- Padding under the carton in a drone's delivery box. It makes a level floor and softens the landing when the box is dropped.
- The box is 135.8 mm long and 70.4 mm wide inside. Its bottom slopes along the length.
- The level floor must lie 14.8 mm above the box's inner bottom at the front end, and 40.2 mm above it at the aft end.
- The lower edges inside are bevelled by about 2 mm, at the ends and along the sides.
- On top stands a carton of up to 1 kg, 110 x 50 mm in plan.
- Loads: 9 g when the aircraft lands hard, and a free fall of 1 m onto grass.
- The padding is glued in once and stays dry. Twelve boxes are built a year.

The floor must be level over a sloping bottom, so the padding is a wedge. Carving one from a thick block needs shaping in depth. I turn the problem on its side: slices of 10 mm foam sheet, each cut to the box's side profile, stand next to one another. A flat cut then gives the taper.

Six slices make 60 mm, which carries the 50 mm carton and stays clear of the bevelled edges along the sides. That is 72 slices a year, all from one outline.

Each slice is 135.6 mm long, about 15 mm high in front and 40 mm aft. Its lower corners are rounded by 5 mm to clear the bevels. In a 9 g landing the carton presses with 88 N on 5,500 mm², or 16 kPa. The thin front end has the least travel, so the 1 m fall has to be tested with the carton's weight there.

CAD program (FreeCAD, mm):

```python
"""Foam cushion. Six of these side by side make the box's floor level, and take the fall.

Drawn in the aircraft's coordinates: x runs aft, y is up, and z is the slice's thickness. The level floor is at y = 68,
and the box's inner bottom at y = 53.2 in front and 27.8 aft.
"""

import FreeCAD as App
import Part
from FreeCAD import Vector

WALL = 0.8  # the box's wall
MID_SEAM = -139.5
PLY = 3
BAY_FRAME = -283
MIDDLE_FRAME = MID_SEAM - PLY / 2
BAY_PLAY = 0.8
BOX_FROM = BAY_FRAME + PLY + BAY_PLAY
BOX_TO = MIDDLE_FRAME - BAY_PLAY
BOX_FLOOR = 68
BOX_BELLY = (52, 26.6)
LINER_H = 10

depth = WALL + 0.1
corner = 5

front = Vector(BOX_FROM + depth, BOX_BELLY[0] + 1.5 * depth, 0)
back = Vector(BOX_TO - depth, BOX_BELLY[1] + 1.5 * depth, 0)
outline = Part.makePolygon([front, back, Vector(back.x, BOX_FLOOR, 0), Vector(front.x, BOX_FLOOR, 0), front])
cushion = Part.Face(outline).extrude(Vector(0, 0, LINER_H))

# the two upright edges at the belly
belly_edges = [e for e in cushion.Edges if e.BoundBox.ZLength > LINER_H / 2 and e.CenterOfMass.y < BOX_FLOOR - 1]
cushion = cushion.makeFillet(corner, belly_edges)

result = cushion
Part.show(result)
```
